To set the thickness of its coat, a plastering machine is pushed by hand towards the wall until two screws, 460 mm apart and 25 mm above the floor, meet a loose straight spacer that lies against the foot of the wall. From the bracket that holds the screws, the wall must end up 93 mm away for a 4 mm coat and 119 mm away for a 30 mm coat, and the M10 screws can stand out between 10 and 65 mm. The soles of the machine's rear feet, which stay within 21 mm of the floor, reach 27 mm out from the bracket and must not touch the spacer. The machine moves on by 1 m a strip, one person carries and lays the spacer, mortar falls on it, and 300 are wanted a year.

The screws' reach fixes the least width: 119 − 65 = 54 mm for the thick coat. For the thin one it would allow 93 − 10 = 83 mm, but the rear feet meet the spacer first, at 93 − 27 = 66 mm. I take 60 mm, which clears them by 6 mm. A height of 40 mm puts the whole M10 screw tip, which ends 30 mm above the floor, on the flat face.

Two strips need 1000 + 460 = 1460 mm of rail. At 2000 mm, it serves both without being laid again and has 270 mm to spare at each end.

Aluminium tube with a 1.5 mm wall is straight as bought and weighs about 1.5 kg, so one hand carries it. It needs only sawing. The ends are brushed by 0.3 mm for the hands. Wet cement attacks aluminium, so it has to be rinsed with the machine.

CAD program (CadQuery, mm):

```python
"""Floor rail. x runs along the wall and y towards it; the origin is in the middle of the tube, 20 mm above the floor."""

import cadquery as cq

RAIL_W = 60
RAIL_H = 40
RAIL_L = 2000
RAIL_WALL = 1.5
EDGE_BREAK = 0.3


def make_floor_rail():
    bore = (
        cq.Workplane("XY")
        .box(RAIL_L, RAIL_W - 2 * RAIL_WALL, RAIL_H - 2 * RAIL_WALL)
        .edges("|X")
        .fillet(RAIL_WALL)
    )
    return (
        cq.Workplane("XY")
        .box(RAIL_L, RAIL_W, RAIL_H)
        .edges("|X")
        .fillet(2 * RAIL_WALL)
        .cut(bore)
        .faces("<X or >X")
        .edges()
        .chamfer(EDGE_BREAK)
    )


result = make_floor_rail()
```
